This door closes a wafer box, shows the wafers and houses the latch; 30,000 a year, for −20 to 60 °C, without metal. From the centre of its 365 × 307 outer face (mm, x right seen from inside, depth inward), it meets a frame 1 mm wider a side, but only 0.3 at eight pads that centre it, with a ledge 26.5 deep; port pins of 9 at ±(70, 105), each within a 32 suction cup; cams with 21 journals at x ±129, 11.1 deep; 50 mm leaf springs at x ±167; four vertical arms, 24 wide with 38 tips, 7.8 deep; two flush 3 mm covers with 12 mm hooks; a gasket rib 3.5 wide, 9 inside the edge; a 32 breather at (−76, 0); and a 76 × 258 cushion, its back 11 deep. Wafers reach 17.7 deep and press with 88 N through the cushion, and 0.02 bar of cabin pressure adds 224 N.

Room for latch and cushion shapes this door. It is a tray with 3 mm skins, injection moulded in clear polycarbonate, which shows the wafers and stays tough in the cold. At the sides it is 21 deep for cams and arms. The wafers reach 17.7, so the middle is arched outward and leaves 17.7 − 3 = 14.7 before their rims.

Cams turn in 21.5 bores and arms run between guides 24.6 apart, 0.3 of play a side. The rim tapers by 3° to enter the frame freely. Two ribs form a 3 mm groove that grips the gasket; the inner one ends 0.3 short of the ledge and stops a door pushed too far.

One pin hole is round. The other is 3 mm longer along the line between them, so shrinkage does not matter. Both are blind, in closed pads, so the suction cups hold. Slides in the mould form side windows for the covers' hooks. The bow under 88 + 224 = 312 N is to be tested.

The model, in build123d:

```python
"""Door. A tray that is open outward; its middle is arched out to make room for the wafers. It works either way up.
Drawn from the centre of its outer face: x points right seen from inside, y down and z outward, so the upper pin at (70, 105) is at (70, -105) here."""

from math import atan2, cos, degrees, radians, sin, tan
from build123d import *

DRAFT = 0.6
PLAY, FIT = 0.25, 0.2  # a side: of catches, and of what runs or slides
SUB = Mode.SUBTRACT
WAFER_D = 300
WAFER_T = 0.775
LIFT = 1.9
GROOVE_ANGLE = 23.5
FLANK = 55
FINGER_FLANK = 40
SEAT_R = WAFER_D / 2 + LIFT / tan(radians(FLANK)) + FIT
WAFER_Y = (WAFER_D / 2 - SEAT_R) / cos(radians(GROOVE_ANGLE))
FACE_Y = 166
DOOR_W = 365
DOOR_H = 307
DOOR_R = 20
DOOR_DRAFT = 3
KEY_X = 129
PIN_AT = (70, -105)
PIN_HOLE = 9.2
PIN_DEPTH, CUP_D, LEAD_IN = 13, 32, 1  # a closed face round each pin takes the port's suction cup
LEDGE = -26.5
SKIN, FLOOR, HUMP, GROOVE_IN, GROOVE_W = 3, -21, (96, 256), 7.5, 3
STOP_GAP = 0.3  # between the latched door's stop rib and the ledge
ARM_Z = -7.8
ARM_W = 24
TIP_W = 38
CAM_Z = -11.1
JOURNAL_D = 21
LEAF_X = 37
LEAF_T = 1.2
LEAF_L = 50
HOOKS = (66, 96)
HOOK_W = 12
HOOK_Z = -14
KEY_HOOK_Y = 36
LUG_X = 100
CROSS_RIBS, EDGE_RIB, GUIDE_Y = (70, -PIN_AT[1]), 140, (46, 126)
CUSHION_Z = -11
CUSHION_T = 1.8
SPINE_W = 20
PEG_D = 4
FINGER_ANGLE = 13
CLIP_Y = HUMP[1] / 2
CLIP_Z = -25.3
PRELOAD, KNOCK_GAP = 2.4, 0.3  # the door's bow and play take 0.9 of the preload; the rest presses each wafer with about 3.5 N
FINGER_X = WAFER_D / 2 * sin(radians(FINGER_ANGLE))
FINGER_R = WAFER_D / 2 + WAFER_T / 2 / tan(radians(FINGER_FLANK)) - PRELOAD  # the root of a free finger's V
FINGER_ROOT = WAFER_Y - FACE_Y + FINGER_R * cos(radians(FINGER_ANGLE))
BREATHER_AT = (-76, 0)
BREATHER_HOLE = 32


def outline(points, plane=Plane.XY):
    """A face through (u, v) or (u, v, corner radius)."""
    with BuildSketch(plane) as s:
        Polygon(*[p[:2] for p in points], align=None)
        for p in points:
            if len(p) > 2:
                fillet(s.vertices().sort_by_distance((*p[:2], 0))[0], p[2])
    return s.sketch


def block(plane, u, v, depth, draft=DRAFT, mode=Mode.ADD, r=0):
    """A drafted block that stands on the plane, between u[0], u[1] and v[0], v[1]."""
    corners = [(u[0], v[0]), (u[1], v[0]), (u[1], v[1]), (u[0], v[1])]
    return extrude(outline([(*c, r) if r else c for c in corners], plane), depth, taper=draft, mode=mode)


def about(middle, width):
    return middle - width / 2, middle + width / 2


def across(y):
    """The plane at y on which u is x and v is z."""
    return Plane.XZ.offset(-y)


def door_line(inset, z, draft=0):
    """The door's outline, drawn in by inset, at depth z."""
    inset -= z * tan(radians(draft))
    with BuildSketch(Plane.XY.offset(z)) as s:
        RectangleRounded(DOOR_W - 2 * inset, DOOR_H - 2 * inset, DOOR_R - inset)
    return s.sketch


def door_body(inset=0):
    """The door's tray, or with inset the room inside it."""
    with BuildPart() as p:
        loft([door_line(inset, z, DOOR_DRAFT) for z in (FLOOR + inset, 0)])
    return p.part


RIM_HOOKS = [Pos(x, 0) * Rot(0, 0, turn) for x in HOOKS for turn in (0, 180)]
RIM_HOOKS += [Pos((DOOR_W - DOOR_H) / 2, y) * Rot(0, 0, -90) for y in (-KEY_HOOK_Y, KEY_HOOK_Y)]


def hook_windows(length):
    """The windows that the covers' hooks snap into; those in the lugs lie in line with those in the side rim."""
    with BuildPart() as window:
        block(across(DOOR_H / 2 - SKIN - 2), about(0, HOOK_W + 1), (HOOK_Z - 3.3, HOOK_Z + PLAY), -length, -DRAFT)
    with BuildPart() as p:
        add([at * window.part for at in RIM_HOOKS])
        for y in (-KEY_HOOK_Y, KEY_HOOK_Y):
            block(Plane.YZ.offset(LUG_X - 4), about(y, HOOK_W + 1), (HOOK_Z - 2.6, HOOK_Z + PLAY), DOOR_W / 2 - LUG_X, 0)
        add(p.part.rotate(Axis.Z, 180))
    return p.part


def clip_windows():
    """The windows for the cushion's clips, in line with a notch in each of the gasket's ribs."""
    with BuildPart() as p:
        block(across(CLIP_Y - 1), about(0, HOOK_W + 2 * FIT), (CLIP_Z - 0.1, CLIP_Z + 1.9), -40, -DRAFT)
        block(across(CLIP_Y + 8), about(0, HOOK_W + 1), (LEDGE - 0.5, CLIP_Z + 2.1), -31, -DRAFT)
        mirror(about=Plane.XZ)
    return p.part


def arm_notches(length):
    with BuildPart() as p:
        for x in (-KEY_X, KEY_X):
            for s in (1, -1):
                block(Plane.XY.offset(ARM_Z - 0.1), about(x, TIP_W + 1), about(s * DOOR_H / 2, length), 9, -1)
    return p.part


inside, keys, pin_turn = Plane.XY.offset(FLOOR + SKIN), [(KEY_X, 0), (-KEY_X, 0)], degrees(atan2(PIN_AT[1], PIN_AT[0]))
with BuildPart() as p:
    add(door_body())
    add([door_body(SKIN), arm_notches(12)], mode=SUB)
    block(inside, about(0, HUMP[0] + 2 * SKIN), about(0, HUMP[1] + 2 * SKIN), -FLOOR - SKIN, 5, r=9)
    block(Plane.XY.offset(FLOOR), about(0, HUMP[0] + 0.5), about(0, HUMP[1] + 0.5), -FLOOR - SKIN, 5, SUB, r=6.25)
    # two ribs form the gasket's groove; the inner one stops a door that is pushed past its latched place
    for inset, end in ((GROOVE_IN - 2, FLOOR - 2.5), (GROOVE_IN + GROOVE_W, LEDGE + STOP_GAP)):
        with BuildPart():
            extrude(door_line(inset, FLOOR), end - FLOOR, taper=DRAFT)
            extrude(door_line(inset + 2, FLOOR), end - FLOOR, taper=-DRAFT, mode=SUB)
    # cam bearings, and the ribs that the arms slide on
    with BuildSketch(inside), Locations(keys):
        Circle(JOURNAL_D / 2 + 2.4)
    extrude(amount=CAM_Z - 0.1 - FLOOR - SKIN, taper=DRAFT)
    with BuildSketch(inside), Locations(keys):
        Circle(JOURNAL_D / 2 + FIT)
    extrude(amount=10, taper=-DRAFT, mode=SUB)
    with BuildSketch(inside), Locations(keys), GridLocations(0, DOOR_H / 2 - 2.5 + GUIDE_Y[0], 1, 2):
        Rectangle(2.2, DOOR_H / 2 - 2.5 - GUIDE_Y[0])
    extrude(amount=ARM_Z - 0.1 - FLOOR - SKIN, taper=DRAFT)
    # arm guides, cross ribs that carry the covers, and forks for the detent springs
    with BuildSketch(inside):
        with Locations(keys), GridLocations(ARM_W + 2 * FIT + 2.2, sum(GUIDE_Y), 2, 2):
            Rectangle(2.2, GUIDE_Y[1] - GUIDE_Y[0])
        with Locations([(s * 82, t * y) for s in (1, -1) for t in (1, -1) for y in CROSS_RIBS]):
            Rectangle(67, 2.2)
        with GridLocations(0, 2 * EDGE_RIB, 1, 2):
            Rectangle(2 * KEY_X - TIP_W - 2, 2.4)
        with Locations([(s * (KEY_X + LEAF_X + LEAF_T / 2), 0) for s in (1, -1)]):
            with GridLocations(0, LEAF_L - 1, 1, 2):
                Rectangle(LEAF_T + 4.8, 5.6)
            Rectangle(LEAF_T + 0.3, LEAF_L + 2 * FIT, mode=SUB)
    extrude(amount=-FLOOR - 2 * SKIN, taper=DRAFT)
    # lugs for the covers' inner hooks and for the cushion's clips
    with BuildSketch(inside), GridLocations(2 * LUG_X - 2.5, 2 * KEY_HOOK_Y, 2, 2):
        Rectangle(2.5, HOOK_W + 9)
    extrude(amount=8, taper=DRAFT)
    with BuildSketch(Plane.XY.offset(FLOOR)), GridLocations(0, 2 * (CLIP_Y + PLAY) + 2.6, 1, 2):
        Rectangle(HOOK_W + 8, 2.5)
    extrude(amount=CLIP_Z - 2.1 - FLOOR, taper=DRAFT)
    add([hook_windows(8), clip_windows()], mode=SUB)
    # two ribs and a peg carry the cushion's spine, and two more ribs stop its fingers in a knock
    behind = Plane.XY.offset(-SKIN)
    for s in (1, -1):
        block(behind, about(s * (SPINE_W / 2 - 1.1), 2.2), about(0, HUMP[1] + 2), CUSHION_Z + SKIN)
        block(behind, about(s * (FINGER_X + 1.6), 2.2), about(0, HUMP[1] + 2), FINGER_ROOT + CUSHION_T + PRELOAD + KNOCK_GAP + SKIN)
    with BuildSketch(behind):
        Circle(PEG_D / 2)
    extrude(amount=CUSHION_Z - CUSHION_T - 1 + SKIN, taper=DRAFT)
    with BuildSketch(behind), GridLocations(0, 50, 1, 4):  # ribs across the arch
        Rectangle(HUMP[0] + 2, 2.2)
    extrude(amount=CUSHION_Z + SKIN + 1, taper=DRAFT)
    # hole and slot for the port's registration pins (SEMI E62), each in a hollow pad for a suction cup
    for s, slot in ((1, 0.01), (-1, 3)):
        face = Plane((s * PIN_AT[0], s * PIN_AT[1], 0)).rotated((0, 0, pin_turn))
        with BuildSketch(face.offset(FLOOR + SKIN)):
            Circle(CUP_D / 2 + 0.2)
        extrude(amount=-FLOOR - SKIN, taper=DRAFT)
        with BuildSketch(face.offset(FLOOR)):
            Circle(CUP_D / 2 - 2.6)
        extrude(amount=-FLOOR - SKIN, taper=DRAFT, mode=SUB)
        with BuildSketch(face.offset(-SKIN)):
            SlotCenterToCenter(slot, PIN_HOLE + 5)
        extrude(amount=-PIN_DEPTH, taper=DRAFT)
        for d, depth, taper in ((PIN_HOLE + 0.2, PIN_DEPTH, DRAFT), (PIN_HOLE + 2 * LEAD_IN, 2, 40)):
            with BuildSketch(face):
                SlotCenterToCenter(slot, d)
            extrude(amount=-depth, taper=taper, mode=SUB)
    with Locations((*BREATHER_AT, FLOOR + SKIN)):
        Hole(BREATHER_HOLE / 2, SKIN)

result = p.part
```
